Please close the front of the small steel box in which a truck's navigation lidar stands. The lidar gives off 15 W and the box has no fan, so the front must let air through. Fingers must stay out.

Heights count from the box's floor. The side walls are 2 mm sheet, stand 160 mm apart inside and are 172 mm high; the front stands between them. The lidar stands on a shelf whose top is at 65 mm. A lid closes the front part of the box, with its underside at 166 mm. Shelf and lid both end at the back of your part. The other walls will have openings centred at a height of 102 mm. The box carries no load here beyond its own stiffness. It works in dry halls, and 200 are built a year.

The panel is a flat piece of 2 mm DC01, 160 x 172 mm, laser-cut. It matches the side walls in thickness, so the corner welds draw both sheets alike, and it covers the front edges of shelf and lid.

Air is the only real question. Four upright slots, 46 x 9 mm, give about 1,590 mm² of opening. They reach from 79 to 125 mm, which is above the shelf and below the lid, so air passes over the lidar itself. They are centred at 102 mm, level with the openings in the other walls, for a straight draught through the box.

At 9 mm the slots keep out the 12 mm test finger of IEC 60529. They stand 32 mm apart, which leaves 23 mm of sheet between them and keeps the panel stiff. Their ends are round, and the laser cuts them along with the outline, so the part needs no second operation before welding.

CAD program (CadQuery, mm):

```python
"""Box front. z counts from the ground under the truck; the box's floor is at z = 2105 (BOX_LOW)."""

import cadquery as cq

SHEET = 2
ARCH_TOP = 2100
BOX_HALF = 82
BOX_LOW = ARCH_TOP + 5
BOX_TOP = 2277
SLOT_Z = 2207
SLOT = (46, 9)

END_SLOTS = [(32 * (k - 1.5), SLOT_Z) for k in range(4)]

result = (
    cq.Workplane("YZ")
    .moveTo(0, (BOX_LOW + BOX_TOP) / 2)
    .rect(2 * (BOX_HALF - SHEET), BOX_TOP - BOX_LOW)
    .pushPoints(END_SLOTS)
    .slot2D(*SLOT, angle=90)
    .extrude(SHEET)
)
```
